A toy's small motor turns the first gear of its drive through this part, at 12,000 rpm and with a reduction of 4.5 to 1. The motor's 0.8 mm shaft stands 4.2 mm out of its face; the driven gear is a crown of 36 teeth, module 0.4 with 20° flanks, whose axis crosses the motor's squarely 10.8 mm in front of that face, with teeth between 6.75 and 7.8 mm from the crown's axis, their tips 1.28 mm and their roots 2.22 mm beside the motor's axis. It carries 0.05 mN m at most, runs dry, has to go on by a child's hand without glue, and is needed 200,000 times a year.

A ratio of 4.5 to a 36-tooth crown asks for 8 teeth. So few would have thin roots, so the profile is shifted outward by 0.3 module. The tips end at a radius of 2.04 mm and the roots at 1.18, which leaves 0.18 and 0.10 mm to the crown's roots and tips.

The force on a tooth is only 0.05 mN m / 1.6 mm = 0.03 N, so moulded acetal is strong enough, and it runs dry. The teeth are 3.4 mm long. They overlap the crown's by 1.0 and 1.4 mm at the ends and stay 1.6 mm clear of the motor's face.

The hole is blind: the shaft stops on a floor 0.8 mm thick, which sets the pinion's place without a gauge. Three ribs inside it leave 0.72 mm for the 0.8 mm shaft. They crush as it goes in, so a thumb's push holds it without a ground bore.

The part in CadQuery (millimetres):

```python
"""Motor pinion. Z = 0 is its closed end, 5.8 mm from the crown's axis, and Z runs toward the motor."""

import math
import cadquery as cq

RIB_DRAFT = 0.6
PLAY, TIGHT = 0.2, 0.08  # on the diameter of a running fit, and of a clip or crush fit
SLIP, RIB_L = 0.04, 2  # a pin slips into its drafted socket and crushes three thin ribs over this length, so that a thumb closes it
LEAD = 0.3
MODULE, SHIFT, BACKLASH = 0.4, 0.3, 0.07
MOTOR_TEETH = 8
MOTOR_SHAFT = 0.8
PINION_L = 3.4
PINION_FLOOR = 0.8


def turned(point, angle):
    c, s = math.cos(math.radians(angle)), math.sin(math.radians(angle))
    return c * point[0] - s * point[1], s * point[0] + c * point[1]


def lean(height, angle):
    return abs(height) * math.tan(math.radians(angle))


def socket(d, z0, z1, draft=0):
    """A hole with a lead-in at its mouth, z0."""
    profile = [(0, z0), (d / 2 + LEAD / 2, z0), (d / 2, z0 - LEAD), (d / 2 - lean(z0 - z1, draft), z1), (0, z1)]
    return cq.Workplane("XZ").polyline(profile).close().revolve(360, (0, 0), (0, 1))


def gripper(d, z0, z1, grip=RIB_L):
    """A socket for a pin of d. Three thin ribs without draft run down to z1, and the last of the pin's shank crushes them over grip."""
    tip, foot = (d - TIGHT) / 2, d / 2 + PLAY
    rib = [(tip, 0), (foot, tip - foot), (foot, foot - tip)]
    ribs = cq.Workplane("XY").workplane(offset=z1)
    for angle in (90, 210, 330):
        ribs = ribs.polyline([turned(p, angle) for p in rib]).close()
    return socket(d + SLIP + 2 * lean(z0 - z1, RIB_DRAFT), z0, z1, RIB_DRAFT).cut(ribs.extrude(grip))


def gear(teeth, shift, addendum=1):
    """An involute outline of 20 degrees, with a tooth on +X."""
    pitch, angle = MODULE * teeth / 2, math.radians(20)
    base, root, tip = pitch * math.cos(angle), pitch + MODULE * (shift - 1.35), pitch + MODULE * (shift + addendum)
    thick = MODULE * (math.pi / 2 + 2 * shift * math.tan(angle)) - BACKLASH

    def involute(r):
        return math.tan(math.acos(base / r)) - math.acos(base / r)

    def at(r, side, k):
        half = math.degrees(thick / (2 * pitch) + involute(pitch) - involute(max(r, base)))
        return turned((r, 0), 360 * k / teeth + side * half)

    outline = cq.Workplane("XY").moveTo(*at(root, -1, 0))
    for k in range(teeth):
        if k:
            outline = outline.lineTo(*at(root, -1, k))
        outline = (
            outline.threePointArc(at(pitch, -1, k), at(tip, -1, k))
            .lineTo(*at(tip, 1, k))
            .threePointArc(at(pitch, 1, k), at(root, 1, k))
        )
    return outline.close()


pinion = gear(MOTOR_TEETH, SHIFT, 0.8).extrude(PINION_L)
pinion = pinion.cut(gripper(MOTOR_SHAFT, PINION_L, PINION_FLOOR))

result = pinion
```
